The last piece of a robot arm presents a standard tool face and houses the tool's electronics. z = 0 is that face, rising toward the arm.

- Tool face: ISO 9409-1-50-4-M6, with Ø63, four M6 on a 50 mm circle, one Ø6 dowel hole and a Ø31.5 recess.
- Arm side: a hub with an 82 mm bore and a seat at z = 29. It has four M3 threads on a 73 mm circle at 0°, 90°, 180° and 270°, and a Ø3 dowel at 135° on that circle.
- A clear light ring, bore 82.15, tapers from Ø91 to Ø90 and sits between z = 27.35 and 24, with 0.15 mm of sealant between it and the hub. Eight LEDs must shine through it.
- A Ø65 circuit board with its LEDs sits at z = 23, held by four M2.5 screws on a 58 mm circle at 0°, 90°, 180° and 270°.
- Two push buttons at 225° and 315° and a socket at 45° have M8 × 0.75 threads and Ø10.4 heads. Their leads go up to the board.
- Loads: 28 N m about the axis, 5 kg of tool and load.
- IP54; handled often. 200 a year.

Nearly every surface is round, so I turn the flange from 6061-T6 bar and drill it from both ends and three sides. It stays bare, because 6061 resists corrosion without a coating.

The standard Ø63 face is 10 mm high. Above it the body widens from 83 to 90 mm, which makes room for the electronics and meets the light ring flush. An 82 mm spigot passes through that ring and centres the arm's hub.

The inner floor lies at z = 14. This leaves the M6 holes closed at their ends, with 10 mm of thread, and keeps 8 mm of metal over the central recess. The Ø6 dowel hole is reamed to the standard's 6 H7 and drawn at the middle of that, 6.006 mm; an easier 6.02 mm would be 0.008 mm over the limit. The board rests on a step at z = 23, and eight 6 mm slots in the spigot let its light out.

The M3 screws enter from the tool side, in counterbores outside the Ø63 face. Four at about 1.6 kN carry 4 × 1,600 × 0.15 × 0.0365 = 35 N m by friction, against 28. The buttons and socket screw into 11 mm seats on the cone.

The model, in build123d:

```python
"""Tool flange."""

import math
from functools import cache
from build123d import *

FLANGE_OFFSET = 100  # axis of the arm's fifth joint to the tool face
PITCH = {2.5: 0.45, 3: 0.5, 4: 0.7, 5: 0.8, 6: 1.0}
CLEARANCE = {2.5: 2.9, 3: 3.4, 4: 4.5, 5: 5.5, 6: 6.6}
COUNTERBORE = {3: 6, 4: 8, 5: 10, 6: 11}
SLIP = 0.04  # off the diameter of a pilot
DOWEL_PLAY = 0.04  # on the hole that slips over a dowel
LEAD = 0.5  # lead-in chamfer
WRIST_2_FRONT = 63  # the same axis to the seam of the sixth joint, where the hub ends
ISO_D, ISO_PCD, ISO_RECESS, ISO_RECESS_DEPTH, ISO_DOWEL = 63, 50, 31.5, 6, 6  # ISO 9409-1-50-4-M6
ISO_HEIGHT, ISO_THREAD_DEPTH, ISO_THREAD_RUNOUT, ISO_DOWEL_DEPTH = 10, 10, 2, 8
TOOL_HEIGHT = FLANGE_OFFSET - WRIST_2_FRONT
TOOL_LOW_D = 83
LIGHT_Z, LIGHT_HEIGHT, LIGHT_D, LIGHT_BORE = 24, 3.5, 91, 82
LIGHT_COUNT, LIGHT_WINDOW, LIGHT_WINDOW_Z = 8, 6, 24.5
TOOL_PILOT, TOOL_FLOOR, TOOL_ROOM_D, TOOL_RECESS_D = 1.5, 14, 52, 66
TOOL_SCREW_PCD, TOOL_SCREW_Z = 73, 13.5
TOOL_DOWEL_D = 3
TOOL_DOWEL_DEPTH = 4.5
TOOL_DOWEL_AZIMUTH = 135
TOOL_BOARD_Z = 23
TOOL_BOARD_PCD = 58
BUTTON_Z, BUTTON_D, BUTTON_THREAD, BUTTON_SEAT = 18, 11, 8, 40
BUTTON_AZIMUTHS = (225, 315)
TOOL_SOCKET_AZIMUTH = 45
UP = (Align.CENTER, Align.CENTER, Align.MIN)
DOWN = (Align.CENTER, Align.CENTER, Align.MAX)


def polar(radius, angle):
    return radius * math.cos(math.radians(angle)), radius * math.sin(math.radians(angle))


def circle_of(pcd, count, start=0):
    return [polar(pcd / 2, start + 360 * i / count) for i in range(count)]


def contour(corners):
    """A closed outline through corners (u, v) or (u, v, break): a chamfer, or a radius if negative. Gives (u, v, signed radius of the arc that ends there)."""
    path = []
    for before, here, after in zip(corners[-1:] + corners[:-1], corners, corners[1:] + corners[:1]):
        size, at = here[2] if len(here) > 2 else 0, Vector(*here[:2])
        if not size:
            path.append((at.X, at.Y, 0))
            continue
        a, b = (Vector(*before[:2]) - at).normalized(), (Vector(*after[:2]) - at).normalized()
        run = size if size > 0 else -size / math.tan(math.acos(a.dot(b)) / 2)
        start, end = at + a * run, at + b * run
        path += [(start.X, start.Y, 0), (end.X, end.Y, 0 if size > 0 else math.copysign(size, a.cross(b).Z))]
    return path


def outline(corners, plane=Plane.XY):
    path = contour(corners)
    with BuildSketch(plane) as sketch:
        with BuildLine():
            for (u0, v0, _), (u1, v1, radius) in zip(path[-1:] + path[:-1], path):
                if radius:
                    RadiusArc((u0, v0), (u1, v1), radius)
                elif math.dist((u0, v0), (u1, v1)) > 1e-6:
                    Line((u0, v0), (u1, v1))
        make_face()
    return sketch.sketch


def radii(corners):
    return [(d / 2, *rest) for d, *rest in corners]


def half_section(corners):
    """Half the section of a round piece, from corners (diameter, z, break)."""
    return outline(radii(corners), Plane.XZ)


def radial(radius, azimuth, z):
    """A plane on a round face; its normal points outward."""
    return Plane(origin=(*polar(radius, azimuth), z), x_dir=(0, 0, 1), z_dir=(*polar(1, azimuth), 0))


@cache
def drilling(d, depth):
    """A blind hole with the drill's point, from z = 0 down."""
    with BuildPart() as hole:
        revolve(half_section([(0, 0), (d, 0), (d, -depth), (0, -depth - d / 2 / math.tan(math.radians(70)))]), Axis.Z)
    return hole.part


@cache
def tapped_hole(d, depth, runout=3):
    """The room of a blind thread, from z = 0 down: the drill goes runout pitches further."""
    with BuildPart() as hole:
        add(drilling(round(d - PITCH[d], 1), depth + runout * PITCH[d]))
        Cylinder(d / 2, depth, align=DOWN)
    return hole.part


LIGHT_TOP = LIGHT_Z + LIGHT_HEIGHT
TOOL_LAND = LIGHT_TOP + TOOL_PILOT
TOOL_SCREW = (3, 20)
TOOL_BOARD_SCREW = (2.5, 6)
TOOL_BOARD_THREAD = 5.5
TOOL_SCREWS, TOOL_DOWEL_PLACE = circle_of(TOOL_SCREW_PCD, 4), polar(TOOL_SCREW_PCD / 2, TOOL_DOWEL_AZIMUTH)
TOOL_BOARD_SCREWS = circle_of(TOOL_BOARD_PCD, 4)
LIGHT_AZIMUTHS = [360 * (i + 0.5) / LIGHT_COUNT for i in range(LIGHT_COUNT)]
ISO_HOLES, ISO_DOWEL_PLACE = circle_of(ISO_PCD, 4, 45), (0, ISO_PCD / 2)
TOOL_FLANGE = [(0, ISO_RECESS_DEPTH), (ISO_RECESS, ISO_RECESS_DEPTH), (ISO_RECESS, 0, LEAD), (ISO_D - SLIP, 0, LEAD), (ISO_D - SLIP, ISO_HEIGHT), (TOOL_LOW_D, ISO_HEIGHT, -1), (LIGHT_D - 1, LIGHT_Z),
               (LIGHT_BORE - SLIP, LIGHT_Z), (LIGHT_BORE - SLIP, TOOL_LAND, LEAD), (TOOL_RECESS_D, TOOL_LAND), (TOOL_RECESS_D, TOOL_BOARD_Z), (TOOL_ROOM_D, TOOL_BOARD_Z), (TOOL_ROOM_D, TOOL_FLOOR), (0, TOOL_FLOOR)]

with BuildPart() as part:
    revolve(half_section(TOOL_FLANGE), Axis.Z)
    with Locations(*[Location((x, y, 0), (180, 0, 0)) for x, y in ISO_HOLES]):
        add(tapped_hole(6, ISO_THREAD_DEPTH, ISO_THREAD_RUNOUT), mode=Mode.SUBTRACT)
    with Locations(ISO_DOWEL_PLACE):
        Cylinder(ISO_DOWEL / 2 + 0.003, ISO_DOWEL_DEPTH, align=UP, mode=Mode.SUBTRACT)  # reamed 6 H7, drawn at its middle
    with Locations(*[Location((x, y, ISO_HEIGHT), (180, 0, 0)) for x, y in TOOL_SCREWS]):
        CounterBoreHole(CLEARANCE[TOOL_SCREW[0]] / 2, COUNTERBORE[TOOL_SCREW[0]] / 2, TOOL_SCREW_Z - ISO_HEIGHT, TOOL_HEIGHT)
    with Locations((*TOOL_DOWEL_PLACE, TOOL_LAND)):
        add(drilling(TOOL_DOWEL_D + DOWEL_PLAY, TOOL_DOWEL_DEPTH), mode=Mode.SUBTRACT)
    with Locations(*[(x, y, TOOL_BOARD_Z) for x, y in TOOL_BOARD_SCREWS]):
        add(tapped_hole(TOOL_BOARD_SCREW[0], TOOL_BOARD_THREAD), mode=Mode.SUBTRACT)
    with Locations(*[Rot(0, 0, a) * Pos((TOOL_RECESS_D + LIGHT_BORE) / 4, 0, LIGHT_WINDOW_Z) for a in LIGHT_AZIMUTHS]):
        Box(12, LIGHT_WINDOW, 8, align=UP, mode=Mode.SUBTRACT)
    with Locations(*[radial(BUTTON_SEAT, a, BUTTON_Z) for a in (*BUTTON_AZIMUTHS, TOOL_SOCKET_AZIMUTH)]):
        Cylinder(BUTTON_D / 2, 8, align=UP, mode=Mode.SUBTRACT)
        Cylinder(BUTTON_THREAD / 2, BUTTON_SEAT - TOOL_ROOM_D / 2 + 1, align=DOWN, mode=Mode.SUBTRACT)

result = part.part
```
